Two of these springy contacts take the current from a pull-out cell holder in a toy.

Datum: the axis of a 2.2 mm screw on the face of a 4.6 mm boss; "down" is towards the holder, "along" is the holder's sliding direction, in mm.
- The holder's flat steel contact passes 7.15 down. Fully in, it spans 15.6 to 24.9 along and is 10 wide.
- Between boss and holder stands a plate, 5.3 to 6.6 down, with a window 6 wide, from 10.5 to 23.5 along.
- The holder slides in from the window's end at one clip, and from the boss's end at the other; both clips are alike.
- At least 1 N of contact force, after years of cell changes.
- Up to 1.6 A at 4.5 V; a 26 AWG lead is soldered on behind the screw.
- 400,000 a year.

The contact has to carry current and stay springy, so it is phosphor bronze strip, 0.3 mm thick and 5 mm wide, to pass the 6 mm window. It is pierced, blanked and bent in one stamping tool, then nickel plated against corrosion.

From the screw the strip runs flat for 3 mm, then slopes down at 25° through the window and touches the holder about 18.5 mm along. Its tip turns up at 40°. The holder can therefore ride over it from either end, and one part serves both places.

It is bent 6.5° further than it sits, so the holder pushes it back by about 1.7 mm. With an arm of 16.35 mm the stiffness is about 0.85 N/mm, which gives 1.4 N. The stress at the bend is 1.4 x 16.35/0.075 = 305 MPa, well within hard bronze.

The tail has a 1.2 mm eye for the lead, 4.4 mm behind the screw, which keeps the soldering heat away from the spring arm.

The part in CadQuery (millimetres):

```python
"""Bay clip, drawn as it sits with the holder in. To press on the holder, it is made with its first bend at 31.5 degrees, not the 25 drawn here."""

import math
import cadquery as cq

CLEAR_D = 2.5
CLIP_T = 0.3


def strip(start, heading, t, radius, *run):
    """The edge of a bent strip: straight lengths and bend angles in turn, along its middle from start."""
    def beside(at, heading, d):
        a = math.radians(heading)
        return at[0] - d * math.sin(a), at[1] + d * math.cos(a)

    at = start
    stations = [(at, heading)]
    for k, step in enumerate(run):
        if k % 2:
            r = math.copysign(radius + t / 2, step)
            centre = beside(at, heading, r)
            stations += [(beside(centre, heading + step * f, -r), heading + step * f) for f in (0.5, 1)]
        else:
            a = math.radians(heading)
            stations.append(((at[0] + step * math.cos(a), at[1] + step * math.sin(a)), heading))
        at, heading = stations[-1]

    left = [beside(p, h, t / 2) for p, h in stations]
    right = [beside(p, h, -t / 2) for p, h in stations]
    outline = cq.Workplane("XZ").moveTo(*right[0])
    for side in (left, right[::-1]):
        outline = outline.lineTo(*side[0]).lineTo(*side[1])
        for k in range(2, len(side), 3):
            outline = outline.threePointArc(side[k], side[k + 1]).lineTo(*side[k + 2])
    return outline.close()


CLIP_W, CLIP_TAIL, CLIP_EYE_X, CLIP_EYE_D, CLIP_R, CLIP_RUN = 5, 6, -4.4, 1.2, 0.6, (9, -25, 16.35, 65, 3.8)

result = (
    strip((-CLIP_TAIL, CLIP_T / 2), 0, CLIP_T, CLIP_R, *CLIP_RUN)
    .extrude(CLIP_W / 2, both=True)
    .cut(cq.Workplane("XY").circle(CLEAR_D / 2).extrude(CLIP_T, both=True))
    .cut(cq.Workplane("XY").center(CLIP_EYE_X, 0).circle(CLIP_EYE_D / 2).extrude(CLIP_T, both=True))
)
```
